Between a servomotor's body and its feedback housing, this part carries the rear bearing in front (85 N across, 75 N of spring) and a speed sensor behind, and keeps coolant out at both joints, each with a 71 x 1.5 O-ring. From its front joint face, with angles anticlockwise seen from the shaft end: body and housing each have a 74 recess 4.7 deep; a bearing sleeve, 36 x 13, starts 9.5 in front; the sensor's flange, 47.95 x 4, seats 9.5 behind, with a 3 mm index pin at radius 21.5, 90 degrees, and three M3 clamp screws on a 55 circle from 30 degrees; leads need 7.5 holes at radius 29, 120 and 210 degrees, and an M4 earth screw sits at radius 29.5, 60 degrees. Four 5 mm tie rods pass on a 96 circle at 45 degrees with 3 kN each, the shaft is 11.6, winding leads come within 10 of the face, and 1,500 are made a year.

Bearing and sensor must share one axis with both neighbours, so one piece carries all four seats. It is a gravity die casting in A356, turned on both sides.

The square rim is 7 thick, with a 73.95 spigot and an O-ring groove on each face. In front, a 44 hub leaves 4 round the sleeve's hole. Between hub and spigot lies a cast trough with 2 degrees of draft, which gives the winding's leads room.

Behind, the middle stands out 11.5 from the front face, and the sensor's flange drops 2 into it, so half its thickness stays proud for the clamps. That leaves 6 of floor between sleeve and sensor. The extra depth also takes the index pin and the M3 and M4 threads as blind holes; the M4 one still has about 2 under its drill point. The 14 middle hole clears the shaft by 1.2.

CAD program (OpenSCAD, mm):

```openscad
// Rear shield. Carries the floating bearing in front and the tachogenerator behind; the origin is in its front joint face.

$fn = 96;
BODY_FN = 192;  // facets of the large rounds
ARC_STEPS = 12;
eps = 0.01;

LEAD = 0.5;  // lead-in chamfer of bores and spigots
FRAME_W = 84;
FRAME_CORNER_D = 110;
FRAME_EDGE_R = 3;
REAR_T = 7;
CORNER_ANGLE = 45;
TIE_PCD = 96;
TIE_HOLE_D = 5.5;
CAST_R = 2;
CORE_DRAFT = 2;
REGISTER_D = 74;
REGISTER_PLAY = 0.05;
REGISTER_L = 4.5;
REGISTER_BORE = 68;
ORING_GROOVE_D = 71.6;
ORING_GROOVE_W = 2.15;
ORING_LAND = 1;
REAR_HUB_D = 44;
REAR_HUB_L = 9.5;
REAR_BOSS_L = REAR_T + REGISTER_L;
REAR_HOLE_D = 14;
SLEEVE_D = 36;
SLEEVE_L = 13;
DOWEL_PRESS = 0.03;
TACHO_FLANGE_D = 48;
TACHO_SEAT_DEPTH = 2;
INDEX_D = 3;
INDEX_HOLE_L = 7;
INDEX_R = 21.5;
INDEX_ANGLE = 90;
CLAMP_PCD = 55;
CLAMP_ANGLE = 30;
BUSH_R = 29;
BUSH_D = 7.5;
BUSH_ANGLES = [210, 120];  // thermistor, earth
EARTH_R = 29.5;
EARTH_ANGLE = 60;
TAP_DRILL = [[3, 2.5], [4, 3.3], [5, 4.2]];
CLAMP_TAP = [7.5, 8.5];
EARTH_TAP = [7.5, 8.7];

function polar(r, angle) = [r * cos(angle), r * sin(angle)];

// Points evenly spaced on a pitch circle.
function circle_of(pcd, count, first) =
    [for (k = [0:count - 1]) polar(pcd / 2, first + 360 * k / count)];

// By how much a diameter changes over a length with draft.
function taper(length, angle) = 2 * length * tan(angle);

TIE_POINTS = circle_of(TIE_PCD, 4, CORNER_ANGLE);
BUSH_POINTS = [for (a = BUSH_ANGLES) polar(BUSH_R, a)];
CLAMP_POINTS = circle_of(CLAMP_PCD, 3, CLAMP_ANGLE);

// Round shape from its half section: corners are [diameter, z].
module turned(corners) {
    rotate_extrude()
        polygon([for (c = corners) [c[0] / 2, c[1]]]);
}

function reversed(list) = [for (i = [len(list) - 1:-1:0]) list[i]];

// Corners of a register's spigot with its O-ring groove, from its root at z to its tip.
function spigot(z, way) =
    let (d = REGISTER_D - REGISTER_PLAY,
         groove_end = ORING_LAND + ORING_GROOVE_W,
         steps = [[d, 0], [d, ORING_LAND], [ORING_GROOVE_D, ORING_LAND],
                  [ORING_GROOVE_D, groove_end], [d, groove_end],
                  [d, REGISTER_L - LEAD], [d - 2 * LEAD, REGISTER_L]])
    [for (s = steps) [s[0], z + way * s[1]]];

module clipped_square(width, corner_d, edge_r) {
    offset(r = edge_r) offset(delta = -edge_r)
        intersection() {
            square(width, center = true);
            circle(d = corner_d, $fn = BODY_FN);
        }
}

module frame_outline() {
    clipped_square(FRAME_W, FRAME_CORNER_D, FRAME_EDGE_R);
}

// Fillet between the pocket's floor at z = 0 and a drafted wall of diameter d there;
// side is 1 for the outer wall, -1 for the hub's.
function floor_fillet(d, side, r) =
    let (turn = 90 - CORE_DRAFT,
         centre_d = d - side * 2 * r * tan(turn / 2))
    [for (i = [0:ARC_STEPS])
        let (a = turn * (side > 0 ? ARC_STEPS - i : i) / ARC_STEPS)
        [centre_d + side * 2 * r * sin(a), r - r * cos(a)]];

// Corners of the cast trough between the rear shield's spigot and hub, from the spigot's tip to the hub's.
function rear_pocket() = [
    [REGISTER_BORE, REGISTER_L],
    each floor_fillet(REGISTER_BORE - taper(REGISTER_L, CORE_DRAFT), 1, CAST_R / 2),
    each floor_fillet(REAR_HUB_D + taper(REAR_HUB_L, CORE_DRAFT), -1, CAST_R / 2),
    [REAR_HUB_D, REAR_HUB_L]
];

// Blind tapped hole that goes down from z = 0, with the drill's point.
module tapped_hole(thread, depths) {
    core = lookup(thread, TAP_DRILL);
    threaded = depths[0];
    drilled = depths[1];
    turned([[0, eps], [thread, eps], [thread, -threaded], [core, -threaded],
            [core, -drilled], [0, -drilled - 0.18 * core]]);
}

// Goes down from z = 0, and ends in the drill's point.
module drilled_hole(d, depth) {
    turned([[0, eps], [d, eps], [d, -depth], [0, -depth - 0.18 * d]]);
}

module through_hole(d) {
    cylinder(d = d, h = 3 * REAR_BOSS_L, center = true);
}

floor_z = REAR_HUB_L - SLEEVE_L;
seat_z = TACHO_SEAT_DEPTH - REAR_BOSS_L;

module body() {
    intersection() {
        linear_extrude(2 * REAR_BOSS_L + 2, center = true)
            frame_outline();
        turned([
            [2 * FRAME_W, 0],
            each spigot(0, 1),
            each rear_pocket(),
            [SLEEVE_D + 2 * LEAD, REAR_HUB_L],
            [SLEEVE_D, REAR_HUB_L - LEAD],
            [SLEEVE_D, floor_z],
            [REAR_HOLE_D, floor_z],
            [REAR_HOLE_D, seat_z],
            [TACHO_FLANGE_D, seat_z],
            [TACHO_FLANGE_D, LEAD - REAR_BOSS_L],
            [TACHO_FLANGE_D + 2 * LEAD, -REAR_BOSS_L],
            each reversed(spigot(-REAR_T, -1)),
            [2 * FRAME_W, -REAR_T]
        ], $fn = BODY_FN);
    }
}

difference() {
    body();

    for (p = TIE_POINTS)
        translate(p) through_hole(TIE_HOLE_D);

    // Lead bushes, index pin, earth screw and the sensor clamps' screws
    for (p = BUSH_POINTS)
        translate(p) through_hole(BUSH_D);

    translate([each polar(INDEX_R, INDEX_ANGLE), seat_z])
        rotate([0, 180, 0])
            drilled_hole(INDEX_D - DOWEL_PRESS, INDEX_HOLE_L);

    translate([each polar(EARTH_R, EARTH_ANGLE), -REAR_BOSS_L])
        rotate([0, 180, 0])
            tapped_hole(4, EARTH_TAP);

    translate([0, 0, -REAR_BOSS_L])
        rotate([0, 180, 0])
            for (p = CLAMP_POINTS)
                translate(p) tapped_hole(3, CLAMP_TAP);
}
```
